Three cables wear out in a cable chain and must be replaceable without pulling new ones through the whole machine. They therefore end at couplers partway up a hollow steel leg, behind a sheet cover. Design what holds those couplers.

The leg's outer wall is flat, 5 mm steel, and painted after welding. The cables rise 33 mm off that wall, side by side at 30 mm spacing. Each coupler has an M16 × 1.5 barrel with 16 mm of thread under a 19 mm hexagon flange, and an 8 mm thick nut, 24 mm across flats. Plugs reach 40 mm below the flange and 30 above. The cover's inside is 90 mm off the wall; a hose and other cables pass to one side, the nearest 94 mm from the middle coupler's axis, and another hose passes in front, 67 mm off the wall. Allow 100 N when a plug is pushed on. One per machine, 20 a year.

A flat shelf welded to the wall is enough here: the leg is a weldment that gets painted anyway, so the shelf needs no screws and no finish of its own.

It is laser-cut from 5 mm S235, 100 mm long and 52 deep. Three 16.5 mm holes stand 33 mm off the wall, 30 apart. A 24 mm nut measures 27.7 over its corners, so neighbouring nuts clear each other by 2.3 mm, and the outer edge still reaches 5 mm beyond them. Shelf and nut take 13 of the barrel's 16 mm of thread.

A push of 100 N at 33 mm bends the root with 3,300 / 417 = 8 N/mm², which is nothing for this steel. The shelf leaves 15 mm to the hose in front and 44 to the nearest line at its side. Its two outer corners are rounded by 8 mm.

The model, in CadQuery:

```python
"""Coupler shelf. Stands out from the leg's outer wall, x = 0, with the middle coupler at y = 0; three cables from the cable chain end at its couplers."""

import cadquery as cq

WIDE = (1142, 100)
WIDE_BOX = (205, 290)
RISER_X = 1380
COUPLERS_Y = {"Y": 140, "Z": 170, "head": 200}
COUPLER_SHELF = (52, 100, 5)
COUPLER_M = 16  # thread of the cable couplers; their holes are 0.5 wider

deep, long, t = COUPLER_SHELF
shelf = (
    cq.Workplane("XY")
    .box(deep, long, t, centered=(False, True, False))
    .edges("|Z and >X")
    .fillet(8)
    .faces(">Z")
    .workplane(origin=(0, 0, 0))
    .pushPoints([(RISER_X - WIDE[0] - WIDE_BOX[0], y - COUPLERS_Y["Z"]) for y in COUPLERS_Y.values()])
    .hole(COUPLER_M + 0.5)
)

result = shelf
```
